A key turns a latch rotor in a wafer pod's door by 90 degrees, and this spring must hold the rotor at either end of that turn when the key has gone. From the rotor's axis: the rotor has a skirt of 14 mm radius, with 90 degree notches 1.6 mm deep at each quarter turn. The door offers two sockets in line, 52 mm apart between their near ends and 58.4 mm between their blind ends, with slots from 15.25 to 17.15 mm from the axis at their mouths and 0.1 mm narrower at their floor. Along the axis there is 6.6 mm between the sockets' floor and the rotor's disc, which shuts them. The key has 1.7 N m for the whole latch, so the detent may take only a small part of it. It works without grease and dries at 70 C. 40,000 are needed a year.

A straight leaf across the two sockets needs no fastening: the rotor's disc keeps it in. I mould it in unfilled PEEK, which springs back after long bending and slides dry. A gate at one end leaves no weld line in the leaf.

It is 58 mm long, 6 mm wide and 1.6 mm thick. A 90 degree nose in the middle matches the notches, with its tip rounded to 0.5 mm. The nose is hollow behind, so the leaf keeps its thickness there.

In a notch the leaf is bent 0.8 mm, so the rotor has no free play. On the skirt it is bent 2.2 mm. Over the 52 mm span, at 3.7 GPa, the rate is about 2.6 N/mm while the ends can tilt: 2 N in the notch. Each end lies 3 mm deep in its slot, with 0.2 mm of play at the floor, and its tilt uses that up at 0.2 x 52 / 9 = 1.2 mm of bend. From there the ends are held, and the rate is at most four times as high, 10.4 N/mm. On the skirt that makes at most 1.2 x 2.6 + 1.0 x 10.4 = 13.5 N. The bending stress in the middle is then (3.1 x 13 + 10.4 x 6.5) / 2.56 = 42 MPa, under half of PEEK's yield stress of about 100 MPa. But the hollow's inner corner lies there, on the side in tension, and it is drawn sharp: that can treble the stress, and the leaf may crack there after many turns. The corner must get a radius of 0.8 mm, half the leaf's thickness, which brings the stress there down to about 1.5 x 42 = 63 MPa. On a 45 degree flank 13.5 N at 14 mm makes 0.19 N m before friction, a ninth of what the key has.

The part in CadQuery (millimetres):

```python
"""Detent spring. Detent spring: z runs outward from the rotor's axis; the nose is drawn into the notch by its preload."""

from math import sqrt
import cadquery as cq

SKIRT_R = 14
LEAF_L, LEAF_W, LEAF_T, LEAF_R, DETENT, PRELOAD = 58, 6, 1.6, 15.5, 1.6, 0.8
NOSE_R = 0.5
LEAF_APEX = SKIRT_R - DETENT - PRELOAD

back, hollow = LEAF_R + LEAF_T, LEAF_APEX + LEAF_T * sqrt(2)
half = [(LEAF_R - LEAF_APEX, LEAF_R), (LEAF_L / 2, LEAF_R), (LEAF_L / 2, back), (back - hollow, back)]
leaf = (
    cq.Workplane("XZ")
    .polyline([(0, LEAF_APEX), *half, (0, hollow), *[(-x, z) for x, z in half[::-1]]])
    .close()
    .extrude(LEAF_W / 2, both=True)
    .edges("<Z")
    .fillet(NOSE_R)
)

result = leaf
```
